Two lengths of folded sheet cover the front of a moving bridge and meet end to end with a 0.5 mm gap. Each must come off alone, so something has to stand at the joint and hold both. It stands on a strip of 8 mm aluminium plate, 10 mm wide and 736 mm long between its fixed ends, and meets the covers' top sheets 88 mm above it, where one M3 screw enters through each sheet, 6 mm to either side of the joint and 5 mm behind the covers' front inner face. Two M4 screws come up through the plate, also 6 mm to either side, 4 mm behind that face. A carriage passes 10.5 mm behind the face and must never touch, even when a hand pushes the top back with 50 N. The covers' top front bend has a 1.5 mm inside radius.

The carriage decides the depth. The post is 9 mm deep, which leaves 1.5 mm behind it. Pushed with 50 N at the top, an 88 mm cantilever of 22 x 9 mm aluminium bends 50 x 88³ / (3 x 70,000 x 1,336) = 0.12 mm. The narrow strip under it could by itself twist far enough to close the gap, so this push is to be tested with the covers on.

A folded sheet bracket would need pressed-in nuts and a foot, and there is little depth for them. A solid 6061 block takes its threads directly: two M4 from below and two M3 from above, all blind.

At 22 mm wide it leaves 5 mm of metal outside each screw's centre. Each cover has its own screw, so one length comes away while the other stays.

The top front edge is rounded to 2 mm. A sharp edge would ride on the covers' 1.5 mm bend and hold them off the post. It is milled from two sides and left bare.

The part in build123d (millimetres):

```python
"""Cover post."""

from dataclasses import dataclass, replace
from itertools import product as every
from build123d import *

UP, DOWN, RIGHT, LEFT, BACK, FRONT = (Vector(v) for v in ((0, 0, 1), (0, 0, -1), (1, 0, 0), (-1, 0, 0), (0, 1, 0), (0, -1, 0)))
CUT = Mode.SUBTRACT


def pair(half, middle=0):
    return (middle - half, middle + half)


def grid(*axes):
    """Every point that the given x, y and z values make."""
    return [Vector(p) for p in every(*(a if isinstance(a, (tuple, list, range)) else (a,) for a in axes))]


def at(point, way=UP, x=None):
    """The place whose z axis points along way."""
    return Location(Plane(origin=point, z_dir=way, x_dir=x or (BACK if abs(way.X) > 0.9 else RIGHT)))


def spot(place, *point):
    return (place * Pos(*point)).position


def heading(place, way):
    return spot(place, way) - place.position


@dataclass
class Screws:
    """Like screws: their heads, or the nuts of studs, bear at the points and face along way; grip is the thickness that they clamp."""
    kind: str
    d: float
    length: float
    grip: float
    way: Vector
    points: list

    def moved(self, *places):
        return replace(self, way=heading(places[0], self.way), points=[spot(place, p) for place in places for p in self.points])

    def __getitem__(self, some):
        return replace(self, points=self.points[some])


G18, G14, G38, G12, G34 = 9.73, 13.16, 16.66, 20.96, 26.44  # ISO 228 pipe threads
PITCH = {3: 0.5, 4: 0.7, 5: 0.8, 6: 1, 8: 1.25, 16: 2, G18: 0.907, G14: 1.337, G38: 1.337, G12: 1.814, G34: 1.814}
SHEET = 1.5
BASE_T = 8
BEAM_H = 80
BASE_TOP = -BEAM_H / 2
COVER_TOP = 49.5
COVER_POST_H = COVER_TOP - SHEET - BASE_TOP
POST_SCREWS = Screws("Cap", 4, 16, BASE_T, DOWN, grid(pair(6), 4, -BASE_T))
SEAM_SCREWS = Screws("Button", 3, 8, SHEET, UP, grid(pair(6), 5, COVER_POST_H + SHEET))
PLANES = {"x": (Plane.YZ, RIGHT), "y": (Plane.XZ, BACK), "z": (Plane.XY, UP)}


def span(size):
    return tuple(sorted(size)) if isinstance(size, tuple) else pair(size / 2)


def prism(axis, corners, reach, mode=Mode.ADD):
    """An outline across the axis, extruded over reach. A third value rounds its corner."""
    plane, way = PLANES[axis]
    low, high = span(reach)
    with BuildSketch(Plane(way * low, plane.x_dir, plane.z_dir)) as outline:
        Polygon(*(c[:2] for c in corners), align=None)
        for u, v, radius in (c for c in corners if len(c) > 2 and c[2]):
            fillet(outline.vertices().sort_by_distance((u, v, 0))[0], radius)
    extrude(outline.sketch, high - low, dir=way, mode=mode)


def rods(d, points, way, reach, mode=Mode.ADD):
    """A cylinder at each point, over reach along way."""
    low, high = span(reach)
    with Locations(*(at(Vector(p) + way * ((low + high) / 2), way) for p in points)):
        Cylinder(d / 2, high - low, mode=mode)


def holes(d, points, way, depth, start=0):
    """Holes in a face that looks along way."""
    rods(d, points, way, (-start - depth, -start), CUT)


def blind_threads(d, points, way, depth, start=0):
    """Tapped holes, with the tap drill going on under the thread."""
    holes(d, points, way, depth, start)
    holes(round(d - PITCH[d], 1), points, way, depth + 2 * PITCH[d], start)


def tap(*patterns, wall=None):
    """The threads that screws go into: through a wall of that thickness, or blind."""
    for s in patterns:
        if wall:
            holes(s.d, s.points, s.way, wall, s.grip)
        else:
            blind_threads(s.d, s.points, s.way, s.length - s.grip + 1.5, s.grip)


with BuildPart() as post:
    prism("x", [(0, 0), (9, 0), (9, COVER_POST_H), (0, COVER_POST_H, 2)], 22)
    tap(POST_SCREWS, SEAM_SCREWS)

result = post.part
```
